The lower end of a small upright motor needs a cover that also keeps the motor in its mount. Take the motor's lower face as zero, up positive.

The can is 7 mm across; its plastic end face is 6.8 mm. Two 0.6 mm leads come out of that face and must turn up the inboard side. The floor is 6.8 mm below. The mount's sleeve begins 9.6 mm up. On the outboard side the mount has a spring hook, 3 mm wide, its tip 4.3 mm from the motor axis and its catch face 2.8 mm up, sloping 10° down outward. Leave 0.4 mm above it for motor tolerance.

The cover goes on from below, through a half ring of 4.45 mm inner radius that is open on the inboard side, and may be shifted inboard on the way. Pressing the propeller on loads it with up to 72 N from below. In hard landings it strikes the floor. The motor needs air. Quantity: 120,000 a year, four per craft.

It has to snap, grip and take knocks, so it is moulded in PA6 with a 0.7 mm wall.

The cup reaches 6.4 mm up the can, and four ribs hold it with a 0.1 mm bite. At 8.45 mm across, its round body passes the ring. Nib and channel make it 9.8 mm from outboard to inboard, so it goes through 0.7 mm inboard of its seat, with the channel in the ring's opening. The end face stands on a narrow ledge round a 6.4 mm opening. The propeller's 72 N on about 3.8 mm² of ledge is 19 MPa, which PA6 bears.

Below the ledge, 2.6 mm of room lets the leads turn. They then climb a channel 1.5 mm wide on the inboard side.

The nib reaches 4.8 mm from the axis, so the hook holds 0.5 mm of it. Its underside has the hook's 10° slope, so a pull draws them together, and its top slopes to push the hook aside. Two vents a side let air to the can.

The mould halves part through the channel and form the vents; a core pin forms the inside.

The model, in CadQuery:

```python
"""Motor cup."""

import math
import cadquery as cq

LEAD_IN = 0.3
SEAT_PLAY, RIB_V, RIB_RAMP = 0.05, 0.3, 1
CAN_BITE = 0.1
MOTOR_D, MOTOR_LENGTH = 7, 20
MOTOR_TOP = 26.8
MOTOR_FOOT = MOTOR_TOP - MOTOR_LENGTH
MOTOR_SEAT = MOTOR_D + SEAT_PLAY
MOTOR_RIBS = (35, 150, -150, -35)  # bearings of the ribs, between the vents and the groove
GROOVE_W = 1.5
PIP_D = 2.2
CUP_WALL, CUP_RISE, CUP_DEPTH = 0.7, 6.4, 3.3
CUP_R = MOTOR_SEAT / 2 + CUP_WALL
CUP_CHANNEL = 4.3                  # reach of the channel for the leads
CUP_LEDGE = 0.3
CUP_VENT_W, CUP_VENT_H, CUP_VENT_PITCH, CUP_VENT_Z = 5, 1.7, 2.8, 3
CUP_PIP_H = 0.2
HOOK_W = 3
HOOK_Z = 9.6
HOOK_BITE = 0.5
HOOK_LAND = 0.4
HOOK_PLAY = 0.1
HOOK_RAKE = 10
HOOK_TIP = CUP_R + HOOK_PLAY
NIB_H = 2.6
NIB_ROOM = 0.4                     # over the hook, which so snaps in with the longest motor too


def crush_rib(bite, depth):
    """A rib, its tip toward -x; the origin lies on the face of what it grips."""
    points = [(-bite, 0), (RIB_V - bite, -RIB_V), (RIB_V - bite, RIB_V)]
    return cq.Workplane("XY").polyline(points).close().extrude(depth)


def round_seat(diameter, depth, bearings, bite):
    """The ribbed seat of a can or shaft, from its mouth at the origin along +z, with a lead-in that ramps the ribs."""
    rib = crush_rib(bite, depth).translate((diameter / 2, 0, 0))
    seat = cq.Workplane("XY").circle((diameter + SEAT_PLAY) / 2).extrude(depth)
    for bearing in bearings:
        seat = seat.cut(rib.rotate((0, 0, 0), (0, 0, 1), bearing))
    lead_in = cq.Solid.makeCone(diameter / 2 + LEAD_IN, diameter / 2 - 2 * bite, RIB_RAMP)
    return seat.union(cq.Workplane(obj=lead_in))


def catch(x, height):
    """A point of the raked face by which nib and hook hold each other; the face has this height over the hook's tip."""
    return x, height - (x - HOOK_TIP) * math.tan(math.radians(HOOK_RAKE))


def cup_keel(reach, depth, width):
    """The channel for the leads: up the inboard side, and round under the brush cap."""
    return (
        cq.Workplane("XY")
        .box(reach, width, CUP_RISE + depth, centered=(False, True, False))
        .translate((-reach, 0, -depth))
        .edges("<X and <Z")
        .fillet(depth)
    )


def cup_bowl(radius, rise, depth):
    """A round body with a domed bottom, from this depth below the origin to this rise above it."""
    return (
        cq.Workplane("XZ")
        .moveTo(0, rise)
        .lineTo(0, -depth)
        .lineTo(radius - (depth - CUP_LEDGE), -depth)
        .tangentArcPoint((radius, -CUP_LEDGE), relative=False)
        .lineTo(radius, rise)
        .close()
        .revolve(360, (0, 0), (0, 1))
    )


def cup_room():
    floor = CUP_DEPTH - CUP_WALL
    seat, groove = round_seat(MOTOR_D, CUP_RISE, MOTOR_RIBS, CAN_BITE), cup_keel(CUP_CHANNEL, floor - 0.1, GROOVE_W)
    return (
        cup_bowl(MOTOR_D / 2 - CUP_LEDGE, 0, floor)
        .union(seat.rotate((0, 0, 0), (1, 0, 0), 180).translate((0, 0, CUP_RISE)))
        .union(groove)
    )


keel, room = cup_keel(CUP_CHANNEL + CUP_WALL, CUP_DEPTH - 0.1, GROOVE_W + 2 * CUP_WALL), cup_room()
pip = cq.Solid.makeCone(
    PIP_D / 2 - CUP_PIP_H, PIP_D / 2, CUP_PIP_H, pnt=cq.Vector(0, 0, -CUP_DEPTH - CUP_PIP_H)
)

# nib for the mount's hook
root, reach, under = MOTOR_SEAT / 2, HOOK_TIP + HOOK_BITE, HOOK_Z + NIB_ROOM - MOTOR_FOOT
nib = (
    cq.Workplane("XZ", origin=(0, HOOK_W / 2, 0))
    .polyline([catch(root, under), catch(reach, under), (reach, under + HOOK_LAND), (root, under + NIB_H)])
    .close()
    .extrude(HOOK_W)
)

vents = (
    cq.Workplane("XZ", origin=(0, 0, CUP_VENT_Z))
    .rarray(1, CUP_VENT_PITCH, 1, 2)
    .box(CUP_VENT_W, CUP_VENT_H, 2 * MOTOR_D)
    .edges("|Y")
    .fillet(0.4)
)

result = (
    cup_bowl(CUP_R, CUP_RISE, CUP_DEPTH)
    .union(keel)
    .union(cq.Workplane(obj=pip))
    .union(nib)
    .cut(vents)
    .cut(room)
)
```
